A thumb presses this to switch a toy drone on, or to stop its motors in a hurry. It works a tactile switch: 1.6 N, 0.25 mm travel. Measure heights from the top of the switch's plunger at rest.

The button drops from above into a 9.7 mm cup with its floor at 4.2 mm and a flat 4.0 mm from the centre. A 2.35 mm hole in that floor leads down to the plunger. A panel then closes over the cup. Its underside is at 5.75 mm, its outer face at 7.0, and it has a 7.4 mm hole on the same centre. The button must not fall out, turn, rattle far or stand proud of the panel, and it should show what it does. The maker builds 100,000 drones a year, one button each.

Everything the button does fits one small ABS moulding with no separate spring, since the switch returns it.

A 9.3 mm flange, 0.8 thick, is wider than the panel's 7.4 mm hole and keeps the button captive. Its flat meets the cup's flat, so the symbol stays upright. With the stem resting on the plunger, the flange has 0.3 mm free above it. Below it there is 0.45, so the switch bottoms at 0.25 before the flange touches the cup.

The cap is 7.1 mm across, 0.15 clear all round, and ends at 6.65 mm, 0.35 under the panel's face, while the stem rests on the plunger. With the drone upside down, the button drops through its 0.3 mm of play and still ends 0.05 mm under the face. A cap that ended at 6.9 would then stand 0.2 mm proud. Fully pressed, the cap is 0.6 mm below the face, where the pad of a thumb still reaches it. A 2 mm stem runs down from the cap through the cup's hole. At 1.6 N it carries 0.5 MPa.

The cap is hollowed to 5 mm from below, which leaves walls of about 1.1 mm and keeps most of the face free of sink marks. The stem is 2.1 mm thick at its root and can still draw a faint one in the middle of the symbol. The power symbol is sunk 0.15 mm, so it needs no printing.

The model, in CadQuery:

```python
"""Button."""

import math
import cadquery as cq

SLIGHT = math.tan(math.radians(0.6))
WALL = 1.1
BUTTON_D = 7.1
BUTTON_TOP = 46.75  # stays under the panel's face when the drone is upside down
BUTTON_Z = 45.55
FLANGE_D = 9.3
FLANGE_T = 0.8
FLANGE_FLAT = 3.9
STEM_D = 2
BOARD_Z = 37.6
BOARD_T = 1
SWITCH_H = 1.5
BOARD_TOP = BOARD_Z + BOARD_T


def turned(*levels):
    """A round solid about z through levels (z, diameter)."""
    rim = [(0, levels[0][0]), *[(d / 2, z) for z, d in levels], (0, levels[-1][0])]
    return cq.Workplane("XZ").polyline(rim).close().revolve(360, (0, 0), (0, 1))


def post(d, tip, root):
    """A boss of diameter d at its tip, or the pin for a hole, with its draft."""
    return turned((tip, d), (root, d + 2 * abs(root - tip) * SLIGHT))


def button_flange():
    """A disc with a flat that clocks it."""
    keep = (
        cq.Workplane("XY")
        .box(18, 9 + FLANGE_FLAT, FLANGE_T, centered=(True, False, False))
        .translate((0, -9, -FLANGE_T))
    )
    return cq.Workplane("XY").circle(FLANGE_D / 2).extrude(-FLANGE_T).intersect(keep)


def make_button():
    """z = 0 is the top of its flange."""
    top, stem = BUTTON_TOP - BUTTON_Z, BOARD_TOP + SWITCH_H - BUTTON_Z
    mark = (
        cq.Sketch()
        .circle(2.4)
        .circle(1.95, mode="s")
        .push([(0, -2)])
        .rect(1.9, 2, mode="s")
        .reset()
        .push([(0, -1.3)])
        .rect(0.45, 2.6)
        .reset()
    )
    return (
        button_flange()
        .union(turned((0, BUTTON_D), (top - 0.2, BUTTON_D - 0.05), (top, BUTTON_D - 0.45)))
        .cut(post(BUTTON_D - 2.1, top - WALL, -FLANGE_T))
        .union(post(STEM_D, stem, top - WALL))  # stem
        .cut(cq.Workplane("XY", origin=(0, 0, top)).placeSketch(mark).extrude(-0.15))
    )


result = make_button()
```
